We need a spring element above a 9 V block battery in a classroom robot's bay. It stops the battery from rattling and starts it out of the bay when the hatch below is removed.

1. It fixes to the bay's roof, a flat strip 24 mm long in a channel 21.1 mm wide. All heights are measured down from this roof.
2. With the hatch closed, the battery's top lies 6.7 mm down for a full-size battery (17.5 mm thick) and 8.7 mm down for the thinnest one allowed.
3. The bay's mouth is 25.2 mm down. One long side of the bay has a fingertip notch, 16 mm wide, that reaches 11 mm up from the mouth.
4. With the hatch off, the battery should stand proud of the mouth so that a finger can grip it.
5. It is fitted once, by hand, without tools. Indoor use, 300 a year.

The gap varies by 2 mm from battery to battery, so the spring has to be soft and thick. The pad is soft open-cell foam, 15 mm thick. A full-size battery squeezes it by 15 - 6.7 = 8.3 mm, a little over half, which such foam bears, and the thinnest still squeezes it by 6.3 mm.

With the hatch off, the foam returns to 15 mm at most: months of squeezing leave it a little thinner, and the battery's weight rests on it while the robot lies upside down. A full-size battery then reaches at most 15 + 17.5 = 32.5 mm down, 7.3 mm proud of the mouth. The thinnest reaches at most 15 + 15.5 = 30.5 mm down, 5.3 mm proud, which leaves enough to grip when the foam has lost a millimetre or so. Point 4 sets this thickness. Foam 10 mm thick would stop the rattle too, but the thinnest battery would reach only 25.5 mm and stand 0.3 mm proud. That is too little to grip, and such a battery would have to be drawn out by its side with a fingertip in the notch.

The pad is 22 x 18 mm. That leaves 1 mm at each end of the strip and about 1.5 mm at each side, so the foam can bulge without rubbing. Its corners are rounded by 2 mm. It is laser-cut from self-adhesive sheet, which needs no die and sticks on by hand.

The part in CadQuery (millimetres):

```python
"""Battery pad. Soft open-cell foam, at its free thickness. It presses the battery onto the hatch, and starts it out of the bay when the hatch is off.
z points up: the face at z = 15 sticks to the bay's roof, and the one at z = 0 meets the battery."""

import cadquery as cq

FOAM_L = 22
FOAM_W = 18
FOAM_T = 15  # lifts even the thinnest battery proud of the bay's mouth
FOAM_R = 2

pad = (
    cq.Workplane("XY")
    .rect(FOAM_L, FOAM_W)
    .extrude(FOAM_T)
    .edges("|Z")
    .fillet(FOAM_R)
)

result = pad
```
